Under a drone's nose a 0.8 kg sensor hangs on eight rubber dampers. This piece holds their upper ends and ties them to the frame. Datum: the sensor's vertical axis (y aft) and the frame plate's underside, in mm.

- Frame: M3 nuts in the plate at (±21.5, 20). The nylon belly lies between, its underside 3.5 down, with 12 mm holes there.
- Shell's nose: bosses with M3 inserts at (±21.5, -20), faces 4.5 down.
- Dampers: at (±42, ±30) and (±52, ±16), shoulders 10.5 down. Their 7 mm necks suit a 2 mm web; the 10 mm heads above are 2 high.
- Two safety ropes of 1 mm, at (-50.5, 25.5) and (50.5, -25.5), end above in sleeves 2.8 across and 3 long.
- Keep a 36 mm circle round the axis open for leads.

All screws go in from below. A hard landing pulls down with 173 N, 5 mm ahead of the axis; the nylon must carry none of it. 60 a year.

Since the nylon may carry nothing, the bracket needs its own way to the frame. Two feet, 11 mm across and 4.5 high, pass through the belly's holes and bear on the plate. The front screws only tie the nose down.

The rear pair then holds 173 N x 25 mm = 4.3 N m, 2.2 N m a foot. An M3 screw tightened to 1 N m clamps with about 1.7 kN, and a foot this wide then starts to lift at about 2.4 N m. The margin is thin, so that torque must be kept.

It is milled from 6061-T6 from both sides and anodised. The body is 6 mm thick for stiffness. At each damper a 13 mm pocket leaves the 2 mm web and gives room to pull the head through. Round lobes of 16.5 mm keep 1.75 mm of wall there.

The middle is open, 46 x 42 mm, for the leads, and four more windows save weight. Screw heads sink 3 mm into the underside. The ropes' sleeves sit in 3 mm bores, 3.2 deep.

The model, in build123d:

```python
"""Upper damper bracket. Its z runs up from its own underside, 10.5 below the frame plate's."""

from build123d import *

CUT = Mode.SUBTRACT
QUARTERS = ((1, 1), (-1, 1), (1, -1), (-1, -1))
CLEAR = {2: 2.4, 2.5: 2.9, 3: 3.4}  # clearance holes
LOWER_Z = 223
MOUNT_T = 6
MOUNT_WEB = 2
MOUNT_SEAT = 3
UPPER_MOUNT_Z = 212.5
DAMPERS = [(sx * x, sy * y) for sx, sy in QUARTERS for x, y in ((42, 30), (52, 16))]
DAMPER_D = 13
DAMPER_NECK_D = 7
LOBE_D = 16.5
POSTS = [(sx * 21.5, sy * 20) for sx, sy in QUARTERS]
MOUNT_FEET, MOUNT_FOOT_D, MOUNT_FOOT_TOP = POSTS[:2], 11, LOWER_Z - UPPER_MOUNT_Z  # two feet pass through the belly and bear on the lower plate
TETHERS, TETHER_SEAT, TETHER_SEAT_D = [(-50.5, 25.5), (50.5, -25.5)], 3.2, 3  # wire ropes catch the payload if the dampers tear


def all_round(quarter):
    """An outline with two planes of symmetry, from its quarter, which runs from +x to +y."""
    half = quarter + [(-x, y) for x, y in quarter[::-1]]
    return half + [(-x, -y) for x, y in half]


def bosses(places, d, z0, z1, mode=Mode.ADD):
    with Locations(*[(x, y, (z0 + z1) / 2) for x, y in places]):
        Cylinder(d / 2, abs(z1 - z0), mode=mode)


def holes(places, d, z0, z1):
    bosses(places, d, z0, z1, CUT)


def prism(points, start, end, plane=Plane.XY, radius=0, mode=Mode.ADD):
    with BuildSketch(plane.offset(start)) as section:
        Polygon(*points, align=None)
        if radius:
            fillet(section.vertices(), radius)
    extrude(section.sketch, amount=end - start, dir=plane.z_dir, mode=mode)


EAR_WINDOW = [(28, 9.5), (43, 11), (42, 20), (33, 25), (28, 24)]


def mount_outline(front):
    """The bracket's outline: a middle plate with four ears, each for two dampers."""
    with BuildSketch() as outline:
        Polygon(*all_round([(29, 6), (52, 8.5), (58, 20), (48, 35), (38, 37), (25, front - 1.5), (19, front)]), align=None)
        fillet(outline.vertices().filter_by(lambda v: abs(v.X) < 30), 3.5)
        with Locations(*DAMPERS):
            Circle(LOBE_D / 2)
    return outline.sketch


with BuildPart() as mount:
    extrude(mount_outline(27), amount=MOUNT_T)
    prism(all_round([(23, 10), (13, 21)]), 0, MOUNT_T, radius=4, mode=CUT)
    holes(DAMPERS, DAMPER_NECK_D, 0, MOUNT_T)
    holes(DAMPERS, DAMPER_D, MOUNT_WEB, MOUNT_T)
    for sx, sy in QUARTERS:
        prism([(sx * x, sy * y) for x, y in EAR_WINDOW], 0, MOUNT_T, radius=2.2, mode=CUT)
    bosses(MOUNT_FEET, MOUNT_FOOT_D, MOUNT_T, MOUNT_FOOT_TOP)
    holes(POSTS, CLEAR[3], 0, MOUNT_FOOT_TOP)
    holes(TETHERS, 2, 0, MOUNT_T)
    holes(TETHERS, TETHER_SEAT_D, MOUNT_T - TETHER_SEAT, MOUNT_T)
    holes(POSTS, 6, 0, MOUNT_SEAT)

result = mount.part
```
